A robot joint's reducer has no output bearing of its own. A separate crossed roller bearing must be held in line with it, and the grease kept in. Distances run inward from the joint's open end.

- Reducer: flange 157 mm in diameter with its face at 29 mm. A centring spigot of 140 mm stands 2 mm proud of it.
- 20 M5 screws on a 148.5 mm circle pass through this flange into the housing behind.
- Bearing: outer ring 140 mm, from 10 to 26 mm, with a 1 mm shim between it and the spigot.
- Lip seal: 130 mm outside, 7 mm wide, flush with the open end.
- Surrounding housing bore: 158 mm.
- Nothing may stand out beyond the open end.
- Tilting moment on the bearing: 757 N m.
- Greased inside. 400 a year.

One set of screws can hold both reducer and bearing if the cup sits under their heads, so no second bolt circle is needed in a 158 mm bore.

The cup is turned from 7075-T6. Its 140 mm bore takes the bearing's outer ring and runs on over the reducer's spigot, so one cut lines up both. A shoulder at 10 mm presses the ring against the shim. In front of it is the 130 mm seal seat.

The wall is only 8.5 mm, and the 5.5 mm screw holes leave 1.5 mm on either side. Each head bears on about 33 mm²; at 7 kN preload that is 210 MPa, too near the yield of 6061. The moment adds at most 4 x 757 / (20 x 0.1485) = 1.0 kN to a screw.

The heads lie in notches 6 mm deep, 1 mm below the open end. Outside, the cup is 148.5 mm across beside the heads, and behind them it matches the reducer's 157 mm flange.

The part in build123d (millimetres):

```python
"""Medium bearing cup."""

import math
from dataclasses import dataclass
from build123d import *

Z = Vector(0, 0, 1)
DOWN = (Align.CENTER, Align.CENTER, Align.MAX)
CUT = Mode.SUBTRACT
CLEAR = {4: 4.5, 5: 5.5, 6: 6.6, 8: 9, 10: 11, 12: 13.5, 16: 18}
CAP_HEAD = {3: 5.5, 4: 7, 5: 8.5, 6: 10, 8: 13, 10: 16, 12: 18}  # ISO 4762
LEAD = 0.5  # lead-in chamfer
SEAL_W = 7
BAND_SEAT = 1
REAR_WALL = 11
BOARD_T = 2
PLATE_WEB = 5
FRONT_ROOM = 1.5
REAR_ROOM = 1
COLLAR_GRIP = 5
COLLAR_LIP = 1.5


@dataclass(frozen=True)
class Frame:
    """A motor frame with what sits on its shaft; diameters"""
    series: int  # names its bearing plate and driver board
    stator: float
    kit: int  # the frame whose bearings, seal and encoder it takes
    air_gap: float
    rotor_bore: float
    end_turns: float  # length of the windings beyond the stack
    lead_slot: float  # the leads lie in it while the drive passes the housing's bore
    bearing: tuple  # bore, outside
    plate: tuple  # front bearing plate: outside, length of its rim
    journal: float  # of wave generator and brake hub
    key: tuple  # width, depth in the shaft
    groove: tuple  # DIN 471: diameter, width
    circlip: tuple  # DIN 471: thickness, width of its back, height and width of a lug, plier hole
    shaft_bore: float
    tube: tuple  # cable tube: bore, outside
    disc: tuple  # encoder discs: seat on the rotor shaft, outside
    carrier: float
    brake: float
    brake_circle: float
    post_circle: float
    board: tuple  # outside, centre hole, shift away from the neck


FRAME_115 = Frame(series=115, stator=115, kit=115, air_gap=86, rotor_bore=54, end_turns=6, lead_slot=12, bearing=(50, 65), plate=(118, 10), journal=45, key=(4, 2.5),
                  groove=(42.5, 1.85), circlip=(1.75, 4.7, 6.7, 5, 2.5),
                  shaft_bore=34, tube=(28, 32), disc=(40, 64), carrier=124, brake=100, brake_circle=90, post_circle=112, board=(132, 36, 4))


@dataclass(frozen=True)
class Joint:
    """One size of joint. z runs from the output end to the cap; the neck points along x, and the housing swells toward -x."""
    radius: float
    wall: float
    swell: float
    step_z: float  # where the swelling begins
    neck_z: float
    neck_r: float
    neck_end: float
    top: float
    crown: float  # radius of the cap's edge
    seam: tuple  # (x, z) at both ends of the slant between cap and housing
    socket_wall: float
    spigot_wall: float
    radial: tuple  # screws of the neck: thread, count, length
    seal: tuple  # the lip seal's bore and outside
    skirt: float  # bore round the reducer
    ring: tuple  # seat of the drive: bore, length
    reducer: tuple  # diameters of flange, body, output and teeth
    levels: tuple  # z of the output face, both faces of the flange, the seat and the reducer's back
    hub_w: float  # from the output face to the back of the flexspline's hub
    case_screws: tuple  # thread, count, length, circle
    output_screws: tuple  # the same
    frame: Frame
    stack: float
    brake_t: float
    posts: tuple  # lengths under and over the board
    dimples: tuple = (0, 120, 240)  # angles of the recesses in the cap's rim
    rollers: tuple = ()  # a crossed roller bearing of its own, where the reducer has none: bore, outside, width, pitch circle, roller

    band_w = property(lambda j: j.neck_end - j.radius - 2)
    band_r = property(lambda j: j.neck_r - BAND_SEAT)
    socket_r = property(lambda j: j.band_r - j.socket_wall)
    land = property(lambda j: j.seal[0])
    seal_r = property(lambda j: j.seal[1] / 2)
    race_zs = property(lambda j: (j.out_z + PILOT, j.out_z + PILOT + j.rollers[2]))
    abutments = property(lambda j: (j.rollers[0] + round(1.4 * j.rollers[4]), j.seal[1] - 3))  # diameters to which its rings are backed
    head_z = property(lambda j: CUP_WELL[1] if j.rollers else j.levels[1])  # under the heads of the reducer's screws
    recess_r = property(lambda j: (j.output_screws[3] + CAP_HEAD[j.output_screws[0]]) / 2 + 2)  # round the heads of the output's screws
    dowel_circle = property(lambda j: j.output_screws[3] - 3 * j.output_screws[0])
    out_z = property(lambda j: j.levels[0])
    seat_z = property(lambda j: j.levels[3])
    back_z = property(lambda j: j.levels[4])
    cam_zs = property(lambda j: (j.back_z - 20, j.back_z - 4))  # of the wave generator
    groove_z = property(lambda j: j.cam_zs[0] - j.frame.groove[1])
    collar_z = property(lambda j: j.groove_z - COLLAR_GRIP - COLLAR_LIP)
    ring_z = property(lambda j: j.seat_z + j.ring[1])
    case_thread = property(lambda j: j.case_screws[2] - (j.seat_z - j.head_z) + 2)
    front_z = property(lambda j: j.back_z + 0.5 + PLATE_WEB)  # floor of the bearing plate
    stack_z = property(lambda j: j.front_z + FRONT_ROOM + j.frame.end_turns)
    stack_end = property(lambda j: j.stack_z + j.stack)
    wall_z = property(lambda j: j.stack_end + j.frame.end_turns + REAR_ROOM)
    lead_z = property(lambda j: j.stack_end + j.frame.end_turns)
    brake_z = property(lambda j: j.wall_z + REAR_WALL)
    encoder_z = property(lambda j: j.brake_z + j.brake_t)
    board_z = property(lambda j: j.brake_z + j.posts[0])
    post_top = property(lambda j: j.board_z + BOARD_T + j.posts[1])
    saddle_z = property(lambda j: min(j.board_z + 48, j.post_top - 5))
    key_levels = property(lambda j: (j.back_z - 12, j.brake_z + 6))


MEDIUM = Joint(radius=82, wall=5, swell=24, step_z=24, neck_z=100, neck_r=81, neck_end=102, top=224, crown=12, seam=((35, 186), (-80, 132)), dimples=(36, 108, 180, 252, 324),
               socket_wall=7, spigot_wall=10, radial=(6, 12, 16), seal=(115, 130), skirt=158, ring=(125, 18), reducer=(157, 120, 100, 101.6), rollers=(100, 140, 16, 119.3, 7),
               levels=(8, 29, 35, 40, 72), hub_w=20, case_screws=(5, 20, 45, 148.5), output_screws=(8, 12, 25, 82), frame=FRAME_115, stack=37, brake_t=17, posts=(35, 40))
CUP_WELL = (10, 6)  # notch for a screw's head in a bearing cup: diameter, depth
PILOT = 2  # depth of the recess that centres on a reducer's output


def polar(radius, degrees, z=0):
    return Vector(radius * math.cos(math.radians(degrees)), radius * math.sin(math.radians(degrees)), z)


def spaced(count):
    """Angles of a screw circle, the first half a step from x."""
    return [(k + 0.5) * 360 / count for k in range(count)]


def frame(origin, z_dir, x_dir=None):
    return Location(Plane(origin=origin, x_dir=x_dir, z_dir=z_dir))


def circle_of(diameter, angles, z, way=Z):
    """Places on a circle about z, each looking along way."""
    return [frame(polar(diameter / 2, a, z), way) for a in angles]


def broken(points):
    """An outline in which a corner (a, b, c) is chamfered by c."""
    result = []
    for k, point in enumerate(points):
        if len(point) == 2:
            result.append(point)
            continue
        for other in (points[k - 1], points[(k + 1) % len(points)]):
            share = point[2] / math.dist(point[:2], other[:2])
            result.append((point[0] + (other[0] - point[0]) * share, point[1] + (other[1] - point[1]) * share))
    return result


def outline(points, plane=Plane.XZ):
    with BuildSketch(plane) as sketch:
        with BuildLine():
            Polyline(*broken(points), close=True)
        make_face()
    return sketch.sketch


def turned(points):
    """A solid about z from its half section (radius, z)."""
    with BuildPart() as body:
        revolve(outline(points), Axis.Z)
    return body.part


def drill(places, diameter, depth):
    with Locations(*places):
        Cylinder(diameter / 2, depth, align=DOWN, mode=CUT)


def from_section(outside, inside):
    return turned(outside + inside[::-1])


def bearing_cup_section(j):
    rim, nose, bore, lip, end = j.reducer[0] / 2, j.case_screws[3] / 2, j.rollers[1] / 2, j.abutments[1] / 2, j.levels[1]
    return ([(nose, 0, LEAD), (nose, j.head_z), (rim, j.head_z), (rim, end, 0.3)],
            [(j.seal_r, 0, LEAD), (j.seal_r, SEAL_W), (lip, SEAL_W), (lip, j.race_zs[0]), (bore, j.race_zs[0], LEAD), (bore, end, 0.3)])


def case_holes(j, z):
    return circle_of(j.case_screws[3], spaced(j.case_screws[1]), z, -Z)


j = MEDIUM

with BuildPart() as cup:
    add(from_section(*bearing_cup_section(j)))
    drill(case_holes(j, 0), *CUP_WELL)
    drill(case_holes(j, 0), CLEAR[j.case_screws[0]], j.levels[1])

result = cup.part
```
